Design the cover over the front of a robotic hand's four knuckles. Twenty a year; it sees knocks and dust but no grip force.

Datum: wrist centre; x to the little finger, y out of the palm, z to the fingertips, in mm.

- Pivots (x, y, z): (−26, −1.5, 109), (−6.5, −6, 113), (13, −4.5, 112), (32.5, 4, 104). Fingers are 15 wide. Bent square, their pads lie 6.4 below the pivots.
- Outer pivot heads reach x −34.8 and 41.7; cover them.
- Frame: face at y 5.5, with M2.5 threads at (−12.5, 97) and (19.5, 97) in x and z.
- Palm shell: ends at z 91.35, from x −37 to 44, front at y 13.2, front corners rounded 10.5 on the index side and 7 on the other, wall 2. Continue its surface.
- A later back cover sits on the rim, at y −4.7 on the index side and y 3 on the other.

With no grip force to carry, the shell can be thin, and its stepped, curved edge suits printing in nylon powder, with no tool to pay for. The wall is 2 mm, like its neighbour's, and starts 0.3 mm above it so that the seam never binds.

The bent fingers set the upper edge. It runs 6.8 mm below each pivot, 0.4 mm clear of the pads, and that depth is kept for 0.8 mm beyond each side of a finger. Between fingers it slopes from one height to the next.

At both ends a horn rises 3.2 mm past the pivot. The index horn covers its head; at the little finger the rim lies only 1 mm behind the pivot, so the last 1 mm of the 4 mm head stays bare until the back cover closes over it. The heads turn with the fingers, and plain horns would clear them by only 0.2 mm at the index finger and 0.3 mm at the little one, which a nylon print's ±0.3 mm can use up. So each horn has a recess inside, round its pivot, 7 mm across and 0.3 mm deep, which makes the gaps 0.5 and 0.6 mm. The wall is then thinnest at the rim's step, where 0.8 mm is left. Two 8 mm bosses stand on the frame. Their counterbores leave 3.5 mm under the M2.5 heads, which sink below the surface. A step in the rim, 0.9 mm into the wall and 1 mm deep, locates the back cover.

CAD program (CadQuery, mm):

```python
"""Knuckle shell."""

import math
import cadquery as cq

FINGER_PITCH, INDEX_X = 19.5, -26
KNUCKLES = {name: (INDEX_X + k * FINGER_PITCH, y, z) for k, (name, y, z) in enumerate((("index", -1.5, 109), ("middle", -6, 113), ("ring", -4.5, 112), ("little", 4, 104)))}
HALF = 7.5  # half the width of a finger
HOLE_M25 = 2.7
BORE_M25 = 4.8
SEAM_GAP = 0.3
CHASSIS_Y = (2.5, 5.5)
KNUCKLE_SHELL_SCREWS = [(-12.5, 97), (19.5, 97)]
REBATE = (0.9, 1)  # the step round the rim that takes the back cover: into the wall, and along y
SHELL_WALL, SHELL_BOSS, SHELL_GRIP, SHELL_SEAM, RIM_Y, FAR_RIM_Y = 2, 8, 3.5, 91.5, -4.7, 3
PALM_ROWS = [(21.7, -25, 25, 24.5, 23, 23), (26, -31.5, 32, 24.5, 20, 19), (31, -35.4, 40, 24.5, 16, 12), (36, -36.8, 44, 24.5, 14, 7.5),
             (43, -37, 44.5, 24.4, 13, 6.5), (51, -37, 44.5, 23.6, 13, 7), (60, -37, 44.3, 18.4, 11.5, 8.5), (70, -37, 44.1, 14.6, 10, 8.5),
             (80, -37, 44, 13.5, 10, 7.5), (91.5, -37, 44, 13.2, 10.5, 7), (103, -37, 44, 12, 10.5, 7), (114, -37, 44, 9.5, 10, 7)]
KNUCKLE_DROP, HORN_RISE = 6.8, 3.2  # the knuckle shell ends under each finger, and its two horns rise past the pivots
HEAD_RECESS = (7, 0.3)  # width and depth of the recess in each horn, which clears the pivot's turning head
NECK_TOP = 28


def side(x):
    """The y-z plane at x; it faces +x."""
    return cq.Workplane("YZ", origin=(x, 0, 0))


def front(y):
    """The x-z plane at y; it faces -y."""
    return cq.Workplane("XZ", origin=(0, y, 0))


def level(z):
    return cq.Workplane("XY", origin=(0, 0, z))


def even(rows, count):
    """Rows at even steps, on curves that pass through the given ones and never overshoot them."""
    steps = [math.dist(a[:4], b[:4]) for a, b in zip(rows, rows[1:])]
    rates = [[(v - u) / h for u, v in zip(a, b)] for a, b, h in zip(rows, rows[1:], steps)]
    slopes = [rates[0], *([2 * p * q / (p + q) if p * q > 0 else 0 for p, q in zip(a, b)] for a, b in zip(rates, rates[1:])), rates[-1]]
    out = []
    for i in range(count):
        s, k = i * sum(steps) / (count - 1), 0
        while k < len(steps) - 1 and s > steps[k]:
            s, k = s - steps[k], k + 1
        t, h = s / steps[k], steps[k]
        out.append([(1 + 2 * t) * (1 - t) ** 2 * a + t * (1 - t) ** 2 * h * p + t * t * (3 - 2 * t) * b + t * t * (t - 1) * h * q
                    for a, b, p, q in zip(rows[k], rows[k + 1], slopes[k], slopes[k + 1])])
    return out


def palm_body(wall=0):
    """The palm; with wall, the room inside it."""
    rows = even(PALM_ROWS, 20)
    wires = []
    for k, (z, x0, x1, y, r0, r1) in enumerate(rows):
        a, b = rows[max(k - 1, 0)], rows[min(k + 1, len(rows) - 1)]
        w0, w1, wy = (wall * math.hypot(1, (b[i] - a[i]) / (b[0] - a[0])) for i in (1, 2, 3))
        x0, x1, y = x0 + w0, x1 - w1, y - wy
        r0, r1 = r0 - max(w0, wy), r1 - max(w1, wy)
        back = RIM_Y - 8 - wall
        wires.append(
            level(z)
            .moveTo(x0, back)
            .lineTo(x1, back)
            .lineTo(x1, y - r1)
            .tangentArcPoint((x1 - r1, y), relative=False)
            .lineTo(x0 + r0, y)
            .tangentArcPoint((x0, y - r0), relative=False)
            .close()
            .val()
        )
    return cq.Workplane(obj=cq.Solid.makeLoft(wires))


def whole_shell():
    """The shell before it is parted at the seam."""
    screws = KNUCKLE_SHELL_SCREWS
    bosses = front(CHASSIS_Y[1]).pushPoints(screws).circle(SHELL_BOSS / 2).extrude(-20)
    room = palm_body(SHELL_WALL).cut(bosses)
    shell = palm_body().cut(room)
    back = (
        cq.Workplane("XY")
        .polyline([(-50, RIM_Y), (0, RIM_Y), (0, FAR_RIM_Y), (50, FAR_RIM_Y), (50, -40), (-50, -40)])
        .close()
        .extrude(120)
    )
    shell = shell.cut(back)  # open to the back
    inner = palm_body(REBATE[0])
    for x0, rim in ((-50, RIM_Y), (0, FAR_RIM_Y)):
        rebate = (
            cq.Workplane("XY")
            .box(50, 1 + REBATE[1], 100, centered=False)
            .translate((x0, rim - 1, NECK_TOP - 2))
            .cut(inner)
        )
        shell = shell.cut(rebate)
    holes = front(0).pushPoints(screws).circle((HOLE_M25 + 0.2) / 2).extrude(-30)
    bores = front(CHASSIS_Y[1] + SHELL_GRIP).pushPoints(screws).circle((BORE_M25 + 0.3) / 2).extrude(-30)
    return shell.cut(holes).cut(bores)


def make_knuckle_shell():
    reach = HALF + 0.8
    edge = [(x + s * reach, z - KNUCKLE_DROP) for x, _, z in KNUCKLES.values() for s in (-1, 1)]
    shell = whole_shell().cut(level(SHELL_SEAM + SEAM_GAP / 2).rect(120, 120).extrude(-80))
    fingers = front(30).polyline([(edge[0][0], 120), *edge, (edge[-1][0], 120)]).close().extrude(50)
    shell = shell.cut(fingers)  # clears the closed fingers
    for name, x in (("index", -50), ("little", KNUCKLES["little"][0] + reach - 0.1)):  # the horns cover the outer pivots
        _, y, z = KNUCKLES[name]
        rim = RIM_Y if x < 0 else FAR_RIM_Y
        tip, crest = (rim + 0.6, z + HORN_RISE), (y + 5, z + HORN_RISE)
        above = (
            cq.Sketch()
            .polygon([(rim - 1, z - 2), tip, crest, (y + 11.5, z - KNUCKLE_DROP + 0.5), (30, z - KNUCKLE_DROP + 0.5),
                      (30, 120), (rim - 1, 120), (rim - 1, z - 2)])
            .vertices(cq.selectors.NearestToPointSelector((*tip, 0)))
            .fillet(1.5)
            .reset()
            .vertices(cq.selectors.NearestToPointSelector((*crest, 0)))
            .fillet(3)
            .reset()
        )
        shell = shell.cut(side(x).placeSketch(above).extrude(15.8))
        floor = PALM_ROWS[-1][1] + SHELL_WALL - HEAD_RECESS[1] if x < 0 else PALM_ROWS[-1][2] - SHELL_WALL + HEAD_RECESS[1]
        recess = side(floor).center(y, z).circle(HEAD_RECESS[0] / 2).extrude(5 if x < 0 else -5)
        shell = shell.cut(recess)  # recess for the pivot's head
    return shell


result = make_knuckle_shell()
```
